We need the walls and roof of a small diesel tank for a walking machine, to hold at least 10 litres.

It is welded onto a floor plate 176 mm wide (x) and 482 mm long (y); take the plate's centre as datum. Three M8 bolts with hexagon heads hold the plate down, at (−65, −225), (70, −225) and (70, 225), and a spanner must reach them from above. Two fuel ports come up through the floor at (−15, 143) and (−15, 198). Another tank's wall stands at x = −100. Two separate flat plates will close the ends that face left and right. A filler with an M27 thread goes in the roof, through a boss that is welded on.

The tank is shaken at every step, stands in the rain and must not leak. One a year.

One strip folded into an upside-down U makes front wall, roof and rear wall. Two bends replace two long welds that could leak, and a single tank needs no tooling for it.

It is 3 mm S235 sheet, thick enough for sound welds on a tank that is shaken. The inside bend radius is 4 mm.

The strip is 130 mm wide and the U is 440 mm long. Set 8 mm in from the floor's left and rear edges, it leaves the bolts free in front and on the right. At 245 mm high, with the end plates set 3 mm inside the edges for a fillet weld, it holds 434 × 242 × 118 mm, or 12.4 litres.

A 30 mm hole in the middle of the roof clears the M27 filler thread; the boss sits over it.

The part in CadQuery (millimetres):

```python
"""Fuel tank shell. X runs along the brief's y, Y up and Z along the brief's x.

The origin lies on top of the floor plate, at x = -80, y = 13 from the plate's centre.
"""

import cadquery as cq

TANK_DEPTH = 440
TANK_T = 3
FUEL_HEIGHT, FUEL_WIDTH = 245, 130
BEND_RADIUS = 4  # inside the bend


def block(depth, height, radius):
    """A block standing on y = 0, its two upper edges rounded."""
    return (
        cq.Workplane("XY")
        .box(depth, height, FUEL_WIDTH, centered=(True, False, False))
        .edges("|Z and >Y")
        .fillet(radius)
    )


TANK_HOLE = 30

# A bent strip: its section lies in XY, its width along Z.
strip = block(TANK_DEPTH, FUEL_HEIGHT, BEND_RADIUS + TANK_T).cut(
    block(TANK_DEPTH - 2 * TANK_T, FUEL_HEIGHT - TANK_T, BEND_RADIUS)
)

opening = (
    cq.Workplane("XZ", origin=(0, FUEL_HEIGHT, FUEL_WIDTH / 2))
    .circle(TANK_HOLE / 2)
    .extrude(TANK_T)
)

result = strip.cut(opening)
```
